On the side of a robot's wrist, a steel cheek is screwed to a reducer. The screw heads sit in a round pocket, 120 mm across, and end 6.5 mm below the cheek's outer face. Design the lid for that pocket.

The lid lies on the flat face round the pocket. On one side the cheek ends in a half circle of 74 mm radius, centred on the pocket, and the lid must not overhang it. The steel under that face is 24 mm deep and may be tapped, but at one end of the half circle, where it meets the cheek's straight side, a 6 mm gauge hole runs 10 mm in from the edge. Its top is 13 mm below the outer face. The joint gets liquid sealant.

There is no load beyond splashing water, slurry and the odd stone chip. The lid comes off only to reach the reducer's screws. Sixty a year are needed.

The land to seal on is a ring from 120 to 148 mm in diameter, so the lid is a plain disc of 148 mm. It uses the full land and ends flush with the cheek's round side.

Six M5 screws go on a 134 mm circle, in the middle of the ring, which leaves over 4 mm of land on either side of each 5.5 mm hole. They stand 67 mm apart. Plate 6 mm thick stays flat on the sealant over that distance and shrugs off chips. The inside needs no recess, since the screw heads below are already clear.

The cheek's gauge hole lies midway between two screws, over 30 mm from either. A screw right over it would miss it, since an M5 x 16 ends 10 mm deep, but the tapping drill goes 13.2 mm deep, and about 14.5 mm with its point, so it would break into the gauge hole by some 1.5 mm. The cheek's designer is asked to drill the six threads to match: one 30 degrees to either side of the gauge hole, and the rest every 60 degrees from there.

The disc is laser-cut from 6061 aluminium and drilled. It has no formed features, so there is nothing for a mould or a milling fixture to do.

The model, in CadQuery:

```python
"""Cheek cover."""

import cadquery as cq

CLEARANCE = {3: 3.4, 4: 4.5, 5: 5.5, 6: 6.6, 8: 9, 10: 11, 12: 13.5, 16: 17.5, 20: 22, 24: 26}

EAR_R = 74
COVER_THICK = 6

# the cheek's gauge hole, on +y, lies midway between two
result = (
    cq.Workplane("XY")
    .circle(EAR_R)
    .extrude(COVER_THICK)
    .faces(">Z")
    .workplane(origin=(0, 0, COVER_THICK))
    .polarArray(134 / 2, 0, 360, 6)
    .hole(CLEARANCE[5])
)
```
